After each sample, an autosampler's needle empties itself into a fixed port that leads the liquid down to a sump. Design that port. Heights count from the upper face of the shelf that carries it.

- Shelf: 1.5 mm steel with a 10.3 mm hole. A thin M10 x 0.75 nut, 5 mm high, is already used on the neighbouring ports.
- The needle is 2.5 mm across and comes from above; it may arrive a few tenths off centre.
- A foot that travels with the needle comes down to 12.5 mm above the shelf and mustn't touch the port.
- The sump's floor lies 32.5 mm below the shelf. Liquid should land there without splashing the shelf.
- Flow is normally 0.25 mL/s, and never more than 2.5 mL/s with the largest syringe. It mustn't overflow.
- Liquids: dilute acids and caustics.
- Quantity: 1,200 a year.

Everything about this port is round, so it is turned from PPSU bar, which stands both acid and caustic.

The head is 14 mm across and 11.5 mm high, 1 mm under the foot's lowest point. Its mouth is a 7 mm funnel narrowing to a 5 mm bore, which catches a needle that arrives off centre and leaves 1.25 mm round it for air and liquid.

The 5 mm bore ends 16 mm below the shelf and a 2.5 mm outlet takes over. At 2.5 mL/s the outlet runs at 0.5 m/s. With losses that needs about 21 mm of head, and the wide bore above it is 27 mm high, so it doesn't spill over.

The M10 x 0.75 thread starts behind a relief as deep as the shelf is thick. Below it an 8.8 mm tail reaches to 24 mm under the shelf, 8.5 mm above the sump's floor, so drops fall only a short way.

CAD program (CadQuery, mm):

```python
"""Waste port."""

import cadquery as cq

T = 1.5
LEAD_IN = 0.5
VIAL_H = 34
VIAL_FLOOR = 45
PORT_TOP = VIAL_FLOOR + VIAL_H
PORT_SHELF = 67.5
PORT_THREAD = (10, 0.75)

PORT_HEAD, PORT_MOUTH, PORT_THREAD_LONG, PORT_TAIL = PORT_TOP - PORT_SHELF, 7, 8.5, -24
WASTE_BORES = [(5, -16), (2.5, PORT_TAIL)]


def port_rounds(size):
    """Across the head, and across relief and tail, of a port with this thread."""
    return size[0] + 4, round(size[0] - 1.6 * size[1], 1)


top = PORT_HEAD
mouth = PORT_MOUTH
size = PORT_THREAD

r, (head, core) = size[0] / 2, (d / 2 for d in port_rounds(size))
(wide, shoulder), (narrow, low) = WASTE_BORES

profile = [
    (mouth / 2, top),
    (head - LEAD_IN, top),
    (head, top - LEAD_IN),
    (head, 0),
    (core, 0),
    (core, -T),
    (r, -T),
    (r, -PORT_THREAD_LONG),
    (core, core - r - PORT_THREAD_LONG),
    (core, low),
    (narrow / 2, low),
    (narrow / 2, shoulder),
    (wide / 2, shoulder),
    (wide / 2, top - (mouth - wide) / 2),
]

result = cq.Workplane("XZ").polyline(profile).close().revolve(360, (0, 0, 0), (0, 1, 0))
```
